- Seven push keys are wanted for the chest of a talking toy, 200,000 sets a year, in black.
- Datum: x and z from the axis of a round boss in the chest, y rearward from the torso's seam.
- Panel: outer face y -18, inner face y -16.5. Its windows leave 0.22 round these key outlines (x, z):
  - top: (±3.9, 14.9), (±3.7, 10.1)
  - upper side: (5.7, 14.9), (5.7, 10.3), (11.3, 8.7), (13.9, 11), (10.2, 14.1)
  - side: (14.5, 8.7), (11.2, 6.1), (11.8, 1.2), (16.3, 0.5), (16.8, 5)
  - lower side: (11, -0.7), (8.7, -5.8), (12.2, -8.1), (15.6, -1.5)
  - the last three also mirrored.
- The boss is hollow, 9.4 bore. A light guide of 6.2 diameter runs along its axis.
- Rubber domes behind, on a mat (front face y -14.2, open 7.6 by 6 at the axis, a board at its back), shoulders at y -15.4, each with a 2 mm nub reaching to y -17.9, at (0, 12.4), (±9.1, 11.7), (±13.9, 4.4), (±11.9, -4).
- Travel 0.35; light enough for a three-year-old.

Seven loose keys would mean seven pieces to place and seven ways to mix them up. I join them in one ABS moulding that the worker drops in from behind.

A hub of 9.2 mm plugs into the boss and centres all the keys. Its 7.2 mm bore lets the light guide through. From the hub a springy arm runs to each key, 1.4 mm wide and 1 mm thick. For the top key, 0.35 mm of travel bends the arm with about 0.6 N, and the longer arms are softer. The dome adds its own force.

That holds only while the hub stands still. A hub that ends level with the arms, at y -15.5, stops 1.3 mm short of the mat: a pressed key draws it back and leans on its neighbours' domes. So a ring of 9 mm runs on behind the hub to y -14.2, where it rests on the mat. The rubber gives a little there, which only makes the keys softer.

The keys stand 2.2 mm out of the panel, so a small finger finds them. Their front edges are rounded by 0.35 mm. In the back of each key a hole of 2.3 mm, 2.4 mm deep, takes the nub of its dome, which keeps mat and keys in line.

Arms and key backs share one flat plane, so the mould parts there. The ring behind it narrows toward the mat, and so leaves its half of the mould freely.

The part in CadQuery (millimetres):

```python
"""Key set. Seven keys on springy arms round a hub that plugs into the boss."""

import math
import cadquery as cq

DRAFT = 1
LEFT, RIGHT = 1, -1
KEYS = [([(-3.9, 14.9, 0.7), (-3.7, 10.1, 0.7), (3.7, 10.1, 0.7), (3.9, 14.9, 0.7)], (0, 12.4)),
        ([(5.7, 14.9, 0.6), (5.7, 10.3, 0.6), (11.3, 8.7, 0.6), (13.9, 11, 0.6), (10.2, 14.1, 5)], (9.1, 11.7)),
        ([(14.5, 8.7, 0.6), (11.2, 6.1, 0.6), (11.8, 1.2, 0.6), (16.3, 0.5, 0.6), (16.8, 5, 5)], (13.9, 4.4)),
        ([(11, -0.7, 0.6), (8.7, -5.8, 0.6), (12.2, -8.1, 0.6), (15.6, -1.5, 0.6)], (11.9, -4))]
KEY_TOP = -20.2
KEY_BACK = -15.5
KEY_REST = -14.2  # the mat's front face, on which the hub rests
KEY_HUB, KEY_ARM, NUB_D, NUB_HIGH = (7.2, 9.2), (1.4, 1.0), 2, 2.4


def flipped(corners, way=-1):
    return [(way * u, *rest) for u, *rest in corners]


def outline(corners):
    """A closed sketch through corners (u, v, radius)."""
    points = [(u, v) for u, v, _ in corners]
    sketch = cq.Sketch().polygon(points + points[:1])
    for u, v, radius in corners:
        sketch = sketch.vertices(cq.selectors.NearestToPointSelector((u, v, 0))).fillet(radius).reset()
    return sketch


def key_outlines():
    """Outline and contact of each of the seven keys, from the boss, from the robot's right to its left."""
    return [(flipped(corners, way), (way * x, z)) for way, keys in ((RIGHT, KEYS[:0:-1]), (LEFT, KEYS)) for corners, (x, z) in keys]


def back():
    """The plane of the keys' backs, looking towards their tops."""
    return cq.Workplane("XZ", origin=(0, KEY_BACK, 0))


keys = back().circle(KEY_HUB[1] / 2).extrude(3, taper=DRAFT).faces("<Y").edges().fillet(0.3)
for corners, (x, z) in key_outlines():
    reach = math.hypot(x, z)
    arm = (
        back()
        .transformed(rotate=(0, 0, math.degrees(math.atan2(z, x))))
        .center((4 + reach) / 2, 0)
        .rect(reach - 4, KEY_ARM[0])
        .extrude(KEY_ARM[1])
    )
    key = (
        back()
        .placeSketch(outline(corners))
        .extrude(KEY_BACK - KEY_TOP, taper=DRAFT)
        .faces("<Y").edges().fillet(0.35)
    )
    nub = back().center(x, z).circle((NUB_D + 0.3) / 2).extrude(NUB_HIGH, taper=DRAFT)
    keys = keys.union(arm).union(key).cut(nub)

# the ring that backs the hub
ring = (
    cq.Workplane("ZX", origin=(0, KEY_BACK, 0))
    .circle((KEY_HUB[1] - 0.2) / 2)
    .extrude(KEY_REST - KEY_BACK, taper=DRAFT)
)
bore = (
    cq.Workplane("XZ", origin=(0, KEY_REST, 0))
    .circle(KEY_HUB[0] / 2)
    .extrude(KEY_REST - KEY_BACK + 4)
)

result = keys.union(ring).cut(bore)
```
